- 1,000 a year. It closes the rear opening of an oven's hot bay, keeps hands off live terminals, and lets warm air out.
- Datum: the middle of the opening, which is 430 wide and 448 high with R5 corners.
- Six M4 threads in the frame, at 225 to each side and at heights -190, 0 and 190.
- The frame is flat for 239 above the middle, for 234.5 below it, and for 246 to the right.
- Ventilation: at least 15 cm² open low down and the same high up. No finger may enter, and nothing that drips from above.
- It must be bonded to the earthed frame.
- It comes off for service with a screwdriver.

A flat sheet with louvres covers everything asked. I punch it from 0.8 mm DC01, because one turret press cuts the outline and holes and also forms the hoods.

At 466 square it laps the opening by 18 at the sides and 9 at top and bottom. The six 4.5 holes lie 8 mm from its edges.

Each louvre is 60 long, and its hood opens downward, so drips run past. The gap is 3.2 mm, too small for a finger, and about 55 long on average: 177 mm². Twelve low down and twelve high up give 21 cm² each, and the height between the two groups drives the draught.

The cover is powder coated, so its screws get toothed washers that bite through to the metal and make the earth bond.

The part in build123d (millimetres):

```python
"""Rear cover."""

from build123d import *

CLEAR = {3: 3.4, 4: 4.5, 5: 5.5, 6: 6.6, 8: 9}  # clearance holes
WIDTH = 660
HATCH_W = 430
HATCH_R = 5
COVER_W = 466
COVER_H = 466
COVER_T = 0.8
LOUVRE_L, LOUVRE_W, LOUVRE_H, LOUVRE_PITCH = 60, 10, 4, 20
DOOR_W = 498
DOOR_H = 476
AXIS_X, AXIS_Z = WIDTH - DOOR_W / 2, DOOR_H / 2
COVER_SCREWS = [(AXIS_X + s * (HATCH_W / 2 + 10), AXIS_Z + z) for s in (-1, 1) for z in (-190, 0, 190)]
COVER_LOUVRES = [(x, z + k * LOUVRE_PITCH) for x in (-135, -45, 45, 135) for z in (-175, 175) for k in (-1, 0, 1)]
X, Y, Z = (1, 0, 0), (0, 1, 0), (0, 0, 1)
CUT, MIDDLE = Mode.SUBTRACT, [(0, 0)]


def prism(sketch, axis, start, end, mode=Mode.ADD):
    plane = {X: Plane.YZ.offset(start), Y: Plane.XZ.offset(-start), Z: Plane.XY.offset(start)}[axis]
    extrude(plane * sketch, amount=end - start, dir=axis, mode=mode)


def rounds(axis, start, end, d, places=MIDDLE, mode=Mode.ADD):
    with BuildSketch() as sketch:
        with Locations(*places):
            Circle(d / 2)
    prism(sketch.sketch, axis, start, end, mode)


def holes(axis, start, end, d, places=MIDDLE):
    rounds(axis, start, end, d, places, CUT)


def pads(axis, start, end, w, h, r=0, places=MIDDLE, mode=Mode.ADD):
    with BuildSketch() as sketch:
        with Locations(*places):
            RectangleRounded(w, h, r) if r else Rectangle(w, h)
    prism(sketch.sketch, axis, start, end, mode)


def louvres(y, t, places):
    """Hoods, open downward, on a sheet whose outer face at y looks to the rear."""
    with BuildPart() as hood:
        with BuildSketch(Plane.YZ):
            Polygon((0, -LOUVRE_W / 2), (LOUVRE_H, -LOUVRE_W / 2), (0, LOUVRE_W / 2), align=None)
        extrude(amount=LOUVRE_L / 2, both=True)
        with BuildSketch():
            Trapezoid(LOUVRE_L, LOUVRE_H, 45, align=(Align.CENTER, Align.MIN))
        extrude(amount=LOUVRE_W, both=True, mode=Mode.INTERSECT)
    for level, mode in ((y, Mode.ADD), (y - t, CUT)):
        with Locations(*[(x, level, z) for x, z in places]):
            add(hood.part, mode=mode)


def shifted(places, by):
    return [(u + by[0], v + by[1]) for u, v in places]


with BuildPart() as cover:
    pads(Y, 0, COVER_T, COVER_W, COVER_H, HATCH_R)
    holes(Y, 0, COVER_T, CLEAR[4], shifted(COVER_SCREWS, (-AXIS_X, -AXIS_Z)))
    louvres(COVER_T, COVER_T, COVER_LOUVRES)

result = cover.part
```
